Ahead of a truck's body, a low cover carries the side's line forward past the mast. One part should fit left and right.

Datum: the body's outer side face, and the front face of the steel bulkhead it ends on.

- The cover reaches 193 mm forward and from 140 to 335 mm above the floor.
- It can be held only on the bulkhead: two M6 screws, 30 mm in from the side face, at heights of 185 and 290 mm, driven from the front.
- Behind it stands a safety scanner, whose case comes within 7 mm of the side face, 93 to 143 mm ahead of the bulkhead.
- A push of 100 N at the free front edge must not press the cover against the scanner.
- It is white like the body, and hands touch it.
- 300 a year.

The cover is held at one end only, so its thickness follows from the push. As a cantilever 193 long and 195 high, 3 mm sheet gives 100 x 193³ / (3 x 210,000 x 439) = 2.6 mm at the free edge. The short leg's give adds about 1.5, but the scanner stands further back, where it is under 3, and 4 mm are left. Sheet of 2 mm would bend by more than 5 mm there, with only 5 to spare.

So it is 3 mm DC01, laser-cut and bent once. The long leg is the visible side. The short leg, 50 deep, lies flat on the bulkhead and has two 6.6 mm holes for the screws. The bend's 6 mm outside radius makes a neat seam where the cover meets the body.

The holes are 52.5 mm above and below mid-height, so the part turned upside down fits the other side. One part number then covers all 300. It is tumbled, which takes the sharpness off its edges, and powder-coated white.

The part in CadQuery (millimetres):

```python
"""Plinth plate. Carries the side on past the mast; its bend makes the seam with the side panel. Origin at its outer corner on the bulkhead, half way up."""

import cadquery as cq

RAIL_DEPTH = 120
OUTER_X = 193
NOSE_X = 60
SKIN = 2
SKIRT_Z = 140
PLINTH_TOP = 335
PLINTH_T = 3
TAB_HOLE = 28
FRONT_TAB_Z = (185, 290, 1560)
WALL_X = OUTER_X + RAIL_DEPTH / 2
CLEAR = {3: 3.4, 4: 4.5, 5: 5.5, 6: 6.6, 8: 9, 10: 11, 12: 13.5, 16: 17.5}

middle = (SKIRT_Z + PLINTH_TOP) / 2
bend = 2 * PLINTH_T  # outside radius; the inside radius is PLINTH_T

plate = (
    cq.Workplane("XY")
    .moveTo(NOSE_X - WALL_X, 0)
    .lineTo(-bend, 0)
    .tangentArcPoint((0, bend), relative=False)
    .lineTo(0, 50)
    .lineTo(-PLINTH_T, 50)
    .lineTo(-PLINTH_T, bend)
    .tangentArcPoint((-bend, PLINTH_T), relative=False)
    .lineTo(NOSE_X - WALL_X, PLINTH_T)
    .close()
    .extrude(PLINTH_TOP - middle, both=True)
)

holes = (
    cq.Workplane("YZ")
    .pushPoints([(SKIN + TAB_HOLE, z - middle) for z in FRONT_TAB_Z[:2]])
    .circle(CLEAR[6] / 2)
    .extrude(-PLINTH_T)
)

result = plate.cut(holes)
```
